The nose of our quadcopter scrapes the ground on landing. I want a replaceable piece under it that wears in place of the floor plate.

Take the middle of the aircraft as datum, y forward. The floor plate above is 2.5 mm thick. Its front edge reaches y = 95.8 at the middle and 96.7 at x = ±11, and it is 37.5 mm wide at y = 85. Two M3 x 10 button screws at (±14, 91.3), with heads 1.65 mm high, come up through your piece and the floor into threads 5.8 mm deep.

The floor's underside stands 5 mm above the ground, and the screw heads must not touch it. Expect grit and wet grass. 2,000 a year.

The screws and the ground settle the thickness. Below 2.1 mm the 10 mm screws would run out of thread, and each millimetre more takes a millimetre of thread and of the gap to the ground. A plate of 2.5 mm gives 5.4 mm of thread and leaves 2.5 mm under the guard and 2.9 mm under the heads.

Button heads would clear the ground by 0.85 mm, but only while the aircraft stands level. They would be 1.65 mm lower than the guard's underside, so when the nose dips a little on landing they would scrape first, and the guard would not do its work. Both holes are therefore countersunk from below, 6 mm across at 90 degrees, and I ask the frame's designer to change the two button screws for countersunk M3 x 10 screws with 5.2 mm heads. These sit 0.4 mm inside the guard and reach 5.4 mm into the 5.8 mm threads; a guard worn down to them is due for replacement.

I rout it from phenolic laminate, which is hard enough to slide on and needs no tool for so simple an outline.

The front edge follows the floor's but stands ahead of it, at y = 99 in the middle and 98 near x = ±11, so the guard meets an obstacle before the floor's edge does. At the sides it is 39.5 mm wide, about 1 mm past the floor each way. Behind the screws it stops at y = 83.7, since only the nose scrapes.

It has two 3.2 mm screw holes and a 0.4 mm chamfer round its upper edge. The plate is turned over for the countersinks.

The part in OpenSCAD (millimetres):

```openscad
// Front guard.

$fn = 96;

OUTSIDE_R = 1;
INSIDE_R = 1.1;
PLATE_CHAMFER = 0.4;
M3_CLEAR = 3.2;
CAGE_X = 14;
CAGE_FOOT_Y = 91.3;
GUARD_T = 2.5;
GUARD_SINK_D = 6;  // a 5.2 mm countersunk head sits 0.4 mm inside
GUARD_HALF = [[3, 99], [4.8, 96], [8.7, 95.4], [10.8, 98.3], [17.8, 95.1], [19.9, 86], [16.7, 83.7], [11, 84.6], [7, 88.5]];
eps = 0.01;

// A whole outline from its right half.
function both(half) = concat(
    half,
    [for (i = [len(half) - 1 : -1 : 0]) [-half[i][0], half[i][1]]]
);

function unit(v) = v / norm(v);
function left(v) = [-v[1], v[0]];

// The arc at corner p of a clockwise outline, between its neighbours a and b.
function corner(a, p, b, outside, inside, inset) =
    let (
        u = unit(p - a),
        v = unit(b - p),
        n = left(u),
        m = left(v),
        turn = atan2(cross(u, v), u * v),
        r = turn < 0 ? outside : -inside,
        centre = p - r * (n + m) / (1 + n * m),
        start = atan2(n[1], n[0]),
        steps = ceil(abs(turn) * $fn / 360)
    )
    [for (i = [0 : steps])
        let (angle = start + turn * i / steps)
        centre + (r - inset) * [cos(angle), sin(angle)]];

// A clockwise polygon with rounded outside and inside corners, moved in by inset.
function outline(points, outside, inside, inset = 0) =
    let (n = len(points))
    [for (i = [0 : n - 1])
        each corner(points[(i + n - 1) % n], points[i], points[(i + 1) % n], outside, inside, inset)];

// A plate with its top edge chamfered.
module plate(points, thickness, chamfer) {
    full = outline(points, OUTSIDE_R, INSIDE_R);
    top = outline(points, OUTSIDE_R, INSIDE_R, chamfer);
    n = len(full);
    polyhedron(
        points = concat(
            [for (p = full) [p[0], p[1], 0]],
            [for (p = full) [p[0], p[1], thickness - chamfer]],
            [for (p = top) [p[0], p[1], thickness]]
        ),
        faces = concat(
            [[for (i = [n - 1 : -1 : 0]) i]],
            [for (k = [0, n], i = [0 : n - 1])
                let (j = (i + 1) % n)
                [k + i, k + j, k + n + j, k + n + i]],
            [[for (i = [0 : n - 1]) 2 * n + i]]
        ),
        convexity = 6
    );
}

module countersunk_hole() {
    translate([0, 0, -eps])
        cylinder(d = M3_CLEAR, h = GUARD_T + 2 * eps);
    translate([0, 0, -eps])
        cylinder(d1 = GUARD_SINK_D + 2 * eps, d2 = M3_CLEAR, h = (GUARD_SINK_D - M3_CLEAR) / 2 + eps);
}

difference() {
    plate(both(GUARD_HALF), GUARD_T, PLATE_CHAMFER);
    for (x = [CAGE_X, -CAGE_X])  // from below
        translate([x, CAGE_FOOT_Y, 0])
            countersunk_hole();
}
```
